- Holds the upright pin on which a grinder's roller fork swings by 0.5 degree each way to centre the belt.
- Datum: the pin's axis, at mid-height of the fork's arm.
- The pin is a bought 12 x 45 mm dowel. It must sit tight here, while the arm turns on it.
- The arm is 20 mm thick and 24 mm wide at the pin, and runs past it to front and rear. A shim ring of about 0.5 mm lies on top; at most 0.1 mm of play may remain in height. The arm is put in from the side away from the wall.
- The part is carried by a steel slide whose face lies 26 mm from the axis. The land there is 42 mm wide.
- Load: 500 N from the belt and 200 N from the work, both straight backward.
- Fine steel grit all round. We build 400 machines a year.

The arm has to be held above and below, or the pin would bend as a cantilever. So this is a fork in S235, cut from 45 x 35 mm bar, with one milled slot.

**Slot.** It is 20.6 mm high: 20 for the arm, 0.5 for the shim and 0.1 of play. Choosing the shim at assembly is cheaper than holding the slot and the plate to a few hundredths. The slot goes 15 mm past the pin toward the slide, which leaves the arm's edge 3 mm free to swing.

**Ears.** They are 12.5 and 11.9 mm thick and make the height equal to the 45 mm dowel. Each takes 350 N, and the pin presses on the thinner one with 350 / (12 x 11.9) = 2.5 MPa.

**Back.** 11 mm of solid steel join the ears at the weld.

**Bore.** It is reamed to 11.98 mm after welding, so the pin grips in both ears and heat can't throw them out of line. The part is blackened, because a paint film would use up the 0.1 mm.

CAD program (CadQuery, mm):

```python
"""Clevis."""

import cadquery as cq

DOWEL_GRIP = 0.02
HALF, WALL = 80, 5
INSIDE = HALF - WALL
ARM_T = 20
ARM_W = 24
TRACK_X = -29
TRACK_PIN = 12
CLEVIS_W, CLEVIS_H, CLEVIS_SLOT_X, CLEVIS_SLOT_Z = 35, 45, (-ARM_W / 2 - 3, 16), (-ARM_T / 2, ARM_T / 2 + 0.6)
LIFT_SLIDE_T = 20
CLEVIS_X = (LIFT_SLIDE_T - INSIDE - TRACK_X, CLEVIS_SLOT_X[1])


def span(ends):
    return ends[1] - ends[0]


slot = (
    cq.Workplane("XY", origin=(CLEVIS_SLOT_X[0], 0, CLEVIS_SLOT_Z[0]))
    .box(span(CLEVIS_SLOT_X), CLEVIS_W, span(CLEVIS_SLOT_Z), centered=(False, True, False))
)

clevis = (
    cq.Workplane("XY", origin=(CLEVIS_X[0], 0, 0))
    .box(span(CLEVIS_X), CLEVIS_W, CLEVIS_H, centered=(False, True, True))
    .cut(slot)
    .faces(">Z")
    .workplane(origin=(0, 0, 0))
    .hole(TRACK_PIN - DOWEL_GRIP)
)

result = clevis
```
